- The fork at the end of a welding robot's forearm: it carries the swinging wrist and its two motors. 300 a year.
- Datum: rear joint face, on the forearm's axis; x forwards, y left, z up.
- Rear: tube with a recess 104 × 4 mm. On a 132 mm circle, six 5.5 mm holes above and six M5 threads below, 18° apart; one 5 mm pin, 20° below the left side.
- Wrist: 121 mm wide, swings ±130° about a cross axis at x = 372. Left: ball bearing, 68 mm outside, free to float. Right: gear unit, 70 mm pilot, 90 mm body, seat at y = −72, eight M4 on 81 mm.
- Motors: 60 mm square, 116 long, lying across at z = 56; x = 67 (flange at y = −70) and x = 139 (y = 70). Each sits on a sliding plate 90 × 60 with M5 on 75 × 48, and drives a belt on its own flank.
- A 36 mm sleeved hose enters on the axis.
- Each motor has one 7 mm lead with a 19 mm plug, which runs back into the tube above the hose. Its socket stands 8 mm off the motor: at the back of the rear motor, at the front of the other.
- A cover on each flank, held by nine M4. A 5 mm pin through the left beam at x = 352, z = −58 meets the wrist when it points 90° down, and sets its zero.
- Bending at the rear face: 500 N m. Spatter, dust.

Three things compete for the middle: the hose on the axis, two motors above it and the wrist in front.

The frame is one A356 sand casting round cores, milled from three sides, so both wrist seats and the rear face belong to one piece.

The fork is 128 mm wide inside, 3.5 mm clear of the wrist on each side. Its beams reach out to y = ±86. Each is a shallow tray with an 8 mm web and a 7 mm rim; the belt runs just beyond the rim, under a cover. The beams arch down from the motors at z = 56 to the wrist axis at z = 0. Where the fork starts they are 118 mm high. There the two webs alone would see 500 N m at 13 MPa (2×8×118²/6 = 37,000 mm³).

Under the motors runs an open tunnel, 64 mm wide, with its roof 19 mm above the axis: 1 mm over the hose sleeve. The motors go in from the flanks through 64 mm high windows.

The part in CadQuery (millimetres):

```python
"""Wrist frame. x counts from 598 behind the brief's datum: the rear joint face lies at x = 598, the wrist's cross axis (J5) at x = 970."""

import math
import cadquery as cq

FOREARM_LENGTH = 970
STOCK, DRAFT = 3, 1.2
FIT = 0.04  # off a pilot that slides into its bore
SEAT_PLAY = 0.01
NOTCH_W, NOTCH_DEPTH = 5, 3  # the notch in the rear flange's rim, in line with one in the tube's
LEAD = 0.5  # lead-in chamfer
PITCH = {4: 0.7, 5: 0.8}
CLEAR = {5: 5.5}

WRIST_SERVO_FRAME = 60  # 60 frame, 400 W
BELT_TRAVEL = 4
TUBE_END = 598
FLANGE_D = 154
FLANGE_T = 12
FLANGE_CIRCLE = 132
FLANGE_PILOT = 104
FLANGE_FAN = (-45, -27, -9, 9, 27, 45)
BEAM_BACK, BEAM_TOP, BEAM_BOTTOM = 608, ((608, 108), (830, 95), (1040, 36)), ((1015, -64), (820, -23), (608, -12))
BEAM_CORNERS = (34, 46, 46, 12)
FORK_Y, BAY_Y, BEAM_Y, BEAM_WALL = 64, 70, 86, 7
MOTOR_ROOM_Y, MOTOR_WINDOW = 56, (65, 64)
HOSE_RAMP = ((769, 17), (798, 35))  # the tunnel's roof rises where the torch hose bows
ROOT_FRONT, FORK_START, TUNNEL_W, TUNNEL_TOP, HOSE_HOLE = 792, 822, 64, 19, 36
GUSSET = ((606, 4), (606, -50), (660, -34, 60), (728, -10), (728, 4))
COVER_SCREWS = (662, 766, 864, 960), (708, 812, 914), (56, -18)  # x along the top and the bottom, z at the two ends
LEAD_SLOTS, SMALL_PLUG = ((-18, 14, 24, 48), (-38, -4, 24, 36)), (-11, 12)  # the wrist motors' plugs pass the first slot
WRIST_MOTOR_Z, WRIST_PLATE, WRIST_PLATE_SCREWS = 56, (90, 60), (75, 48)
BELT_PITCH = 5
SMALL_TEETH = 24
J5_BELT = 740
J6_BELT = 600
J5_D = 90
J5_PILOT = 70
J5_CIRCLE = 81
J5_SEAT = -72
ZERO_PIN = (950, -58)
FORK_BEARING = (45, 68, 12)
BOTH = (1, -1)


def polar(r, degrees):
    return r * math.cos(math.radians(degrees)), r * math.sin(math.radians(degrees))


def four(a, b):
    return [(a / 2 * i, b / 2 * j) for i in BOTH for j in BOTH]


def rounded(wire, corners):
    """A closed wire with fillets at its corners (u, v, radius)."""
    face = cq.Face.makeFromWires(wire)
    for u, v, r in corners:
        face = face.fillet2D(r, [min(face.Vertices(), key=lambda p: math.dist((p.X, p.Y), (u, v)))])
    return face.outerWire()


def outline(corners):
    """A wire through corners (u, v), or (u, v, radius) where they are round."""
    wire = cq.Wire.makePolygon([cq.Vector(c[0], c[1], 0) for c in corners], close=True)
    return rounded(wire, [c for c in corners if len(c) > 2])


def oblong(u0, u1, v0, v1, r=0):
    return outline([(u, v, r) if r else (u, v) for u, v in ((u0, v0), (u1, v0), (u1, v1), (u0, v1))])


def hull(a, b):
    """A band laid round two circles (u, v, radius)."""
    way = math.degrees(math.atan2(b[1] - a[1], b[0] - a[0]))
    lean = math.degrees(math.acos((a[2] - b[2]) / math.dist(a[:2], b[:2])))

    def on_circle(c, angle):
        u, v = polar(c[2], angle)
        return c[0] + u, c[1] + v

    return (
        cq.Workplane("XY")
        .moveTo(*on_circle(a, way + lean))
        .threePointArc(on_circle(a, way + 180), on_circle(a, way - lean))
        .lineTo(*on_circle(b, way - lean))
        .threePointArc(on_circle(b, way), on_circle(b, way + lean))
        .close()
        .val()
    )


def level(plane, place):
    """A workplane parallel to a named plane, at a place on the axis across it."""
    return cq.Workplane(plane, origin=tuple(0 if axis in plane else place for axis in "XYZ"))


def prism(wire, plane, start, end, draft=0):
    """A sketch drawn from start to end along the axis across its plane; it narrows by draft."""
    work = level(plane, start)
    length = start - end if plane == "XZ" else end - start  # the normal of XZ is -y
    return work.add(wire.moved(work.plane.location)).toPending().extrude(length, taper=draft)


def drilled(body, plane, place, points, *steps):
    """Holes from points on a plane, in steps of (diameter, depth along its normal)."""
    for d, depth in steps:
        body = body.cut(level(plane, place).pushPoints(points).circle(d / 2).extrude(depth))
    return body


def tap(d, depth, side=1):
    """The steps of a blind tapped hole: the thread, and the core hole that runs on."""
    return (d, side * depth), (d - PITCH[d], side * (depth + 3 * PITCH[d]))


def fitted(y, side, d, depth):
    """A bore on the J5 axis from y inward, with a lead-in chamfer."""
    r = d / 2
    return (
        cq.Workplane("XY", origin=(FOREARM_LENGTH, y, 0))
        .polyline([(0, 0), (r + LEAD, 0), (r, -side * LEAD), (r, -side * depth), (0, -side * depth)])
        .close()
        .revolve(360, (0, 0, 0), (0, 1, 0))
    )


TOP_FAN, BOTTOM_FAN = ([middle + a for a in FLANGE_FAN] for middle in (90, 270))
FLANGE_DOWEL = [-20]


def flange_points(angles):
    return [polar(FLANGE_CIRCLE / 2, a) for a in angles]


def belt_centres(length):
    return (length - SMALL_TEETH * BELT_PITCH) / 2


WRIST_MOTORS = {s: FOREARM_LENGTH - math.sqrt(belt_centres(length) ** 2 - WRIST_MOTOR_Z**2) for s, length in ((-1, J5_BELT), (1, J6_BELT))}


def beam_profile(inset):
    """The arched outline of the fork's beams and their covers."""
    top, bottom = BEAM_TOP, BEAM_BOTTOM
    wire = (
        cq.Workplane("XY")
        .moveTo(*top[0])
        .threePointArc(top[1], top[2])
        .lineTo(*bottom[0])
        .threePointArc(bottom[1], bottom[2])
        .close()
        .val()
    )
    corners = zip((top[0], top[2], bottom[0], bottom[2]), BEAM_CORNERS)
    return rounded(wire, [(*corner, r) for corner, r in corners]).offset2D(-inset)[0]


def cover_points():
    """The nine cover screws, 6 inside the outline."""
    face, points = cq.Face.makeFromWires(beam_profile(6)), []
    if face.normalAt().z < 0:
        face = face.mirror("XY")
    path = face.outerWire()
    along = [path.positionAt(k / 2000) for k in range(2000)]
    middle = lambda p: 48 - (p.x - BEAM_BACK) / 9
    for xs, s in zip(COVER_SCREWS[:2], BOTH):
        points += [min((p for p in along if s * (p.y - middle(p)) > 0), key=lambda p: abs(p.x - x)) for x in xs]
    points += [min((p for p in along if s * (820 - p.x) > 150), key=lambda p: abs(p.y - z)) for z, s in zip(COVER_SCREWS[2], BOTH)]
    return [(round(p.x, 1), round(p.y, 1)) for p in points]


def motor_box(s, length, height):
    return WRIST_MOTORS[s] - length / 2, WRIST_MOTORS[s] + length / 2, WRIST_MOTOR_Z - height / 2, WRIST_MOTOR_Z + height / 2


def fork_gap(wall=0.0):
    """The gap between the beams, and the tunnel for the torch hose under the motors."""
    w, y, x = TUNNEL_W / 2 + wall, FORK_Y + wall, ROOT_FRONT - wall
    plan = outline(((1080, -y), (1080, y), (FORK_START - 12 - wall, y, 30), (x, y - 20, 20), (x, 20 - y, 20), (FORK_START - 12 - wall, -y, 30)))
    tunnel = outline(((-w, -100), (w, -100), (w, TUNNEL_TOP + wall, 14 + wall), (-w, TUNNEL_TOP + wall, 14 + wall)))
    ramp = outline([*((u, v + wall) for u, v in HOSE_RAMP), (HOSE_RAMP[1][0], 0), (HOSE_RAMP[0][0], 0)])
    return (
        prism(plan, "XY", -100, 130)
        .union(prism(tunnel, "YZ", TUBE_END + FLANGE_T + 2 - 10 * wall, ROOT_FRONT + 20))
        .union(prism(ramp, "XZ", 16 - w, w - 16))
    )


COVER_POINTS = cover_points()

# the beams, drawn both ways from the parting
beams = beam_profile(-1.8)
frame = prism(beams, "XZ", 0, BEAM_Y, DRAFT).union(prism(beams, "XZ", 0, -BEAM_Y, DRAFT))
for s in BOTH:
    frame = frame.union(prism(outline(GUSSET), "XZ", s * (TUNNEL_W / 2 - 1), s * (TUNNEL_W / 2 + 9), DRAFT))
frame = frame.union(prism(hull((*ZERO_PIN, 7), (ZERO_PIN[0] + 4, -36, 15)), "XZ", FORK_Y - 1, BEAM_Y - 1, DRAFT))  # lug for the J5 zero pin
frame = frame.cut(fork_gap())

# the rear flange and its pilot
frame = frame.union(level("YZ", TUBE_END).circle(FLANGE_D / 2).extrude(FLANGE_T + 2))
frame = frame.union(level("YZ", TUBE_END - 3).circle((FLANGE_PILOT - 2.5 * FIT) / 2).extrude(FLANGE_T))

# the belt bays, with the bosses that stand in them
boss_height = BEAM_Y + STOCK + 1 - BAY_Y
boss_top = 5.5 - boss_height * math.tan(math.radians(2))
for s in BOTH:
    bay = prism(beam_profile(BEAM_WALL), "XZ", s * (BEAM_Y + STOCK), s * (BAY_Y + 2), 2)
    bay = bay.faces("<Y" if s > 0 else ">Y").edges().fillet(2.5)
    if s > 0:
        bay = bay.cut(prism(oblong(FOREARM_LENGTH - FORK_BEARING[1] / 2 - 9, 1060, -90, 90), "XZ", BAY_Y, BEAM_Y + STOCK + 1, 2))
    else:
        bay = bay.cut(prism(oblong(FOREARM_LENGTH - J5_D / 2 - 3, 1060, -90, 90), "XZ", -BAY_Y, J5_SEAT - STOCK, 2))
    for x, z in COVER_POINTS:
        bay = bay.cut(cq.Workplane(obj=cq.Solid.makeCone(5.5, boss_top, boss_height, cq.Vector(x, s * BAY_Y, z), cq.Vector(0, s, 0))))
    frame = frame.cut(bay)

# the room of the two wrist motors, open to one bay for each
room = (
    prism(beam_profile(BEAM_WALL - 2), "XZ", -MOTOR_ROOM_Y, MOTOR_ROOM_Y)
    .intersect(prism(oblong(BEAM_BACK + 10, ROOT_FRONT - 5, -30, 130), "XZ", -100, 100))
    .cut(fork_gap(5))
)
frame = frame.cut(room)
for s, x in WRIST_MOTORS.items():
    plug = oblong(*sorted((x, x + s * (WRIST_SERVO_FRAME / 2 + 11))), WRIST_MOTOR_Z + SMALL_PLUG[0] - 7.5, WRIST_MOTOR_Z + SMALL_PLUG[0] + 10, 2)
    frame = frame.cut(prism(plug, "XZ", s * 40, s * (BEAM_Y + 14)))

# the seats of the wrist motors' plates, and the screws of plates and covers
for s in BOTH:
    seat = oblong(*motor_box(s, WRIST_PLATE[0] + BELT_TRAVEL, WRIST_PLATE[1] + 1), 5)
    frame = frame.cut(prism(seat, "XZ", s * BAY_Y, s * BEAM_Y))
    frame = frame.cut(prism(oblong(*motor_box(s, *MOTOR_WINDOW), 5), "XZ", s * (MOTOR_ROOM_Y - 1), s * BEAM_Y))
    plate_points = [(WRIST_MOTORS[s] + u, WRIST_MOTOR_Z + v) for u, v in four(*WRIST_PLATE_SCREWS)]
    frame = drilled(frame, "XZ", s * BAY_Y, plate_points, *tap(5, 9, s))
    frame = drilled(frame, "XZ", s * BEAM_Y, COVER_POINTS, *tap(4, 10, s))

# the J5 axis
frame = frame.cut(fitted(BEAM_Y, 1, FORK_BEARING[1] + SEAT_PLAY, BEAM_Y - FORK_Y + 1))
frame = drilled(frame, "XZ", J5_SEAT, [(FOREARM_LENGTH, 0)], (J5_D + 1, BEAM_Y + J5_SEAT))
frame = frame.cut(fitted(J5_SEAT, -1, J5_PILOT, 1 - J5_SEAT - FORK_Y))
j5_bolts = [(FOREARM_LENGTH + u, v) for u, v in (polar(J5_CIRCLE / 2, 45 * k) for k in range(8))]
frame = drilled(frame, "XZ", J5_SEAT, j5_bolts, (4, J5_SEAT + FORK_Y))
frame = drilled(frame, "XZ", BEAM_Y - 1, [ZERO_PIN], (5, BEAM_Y - FORK_Y))

# the holes of the rear flange
frame = drilled(frame, "YZ", TUBE_END - 3, [(0, 0)], (HOSE_HOLE, FLANGE_T + 5))
for slot in LEAD_SLOTS:
    frame = frame.cut(prism(oblong(*slot, 5.5), "YZ", TUBE_END - 3, BEAM_BACK + 12))
frame = frame.cut(
    level("XZ", FLANGE_D / 2 + 1).center(TUBE_END - 2.5, 0).slot2D(13 + NOTCH_W, NOTCH_W).extrude(NOTCH_DEPTH + 1)
)
frame = drilled(frame, "YZ", TUBE_END, flange_points(BOTTOM_FAN), (CLEAR[5], FLANGE_T + 2))
frame = drilled(frame, "YZ", TUBE_END, flange_points(TOP_FAN), *tap(5, 11))
frame = drilled(frame, "YZ", TUBE_END, flange_points(FLANGE_DOWEL), (5, 7), (4.8, 9))

result = frame
```
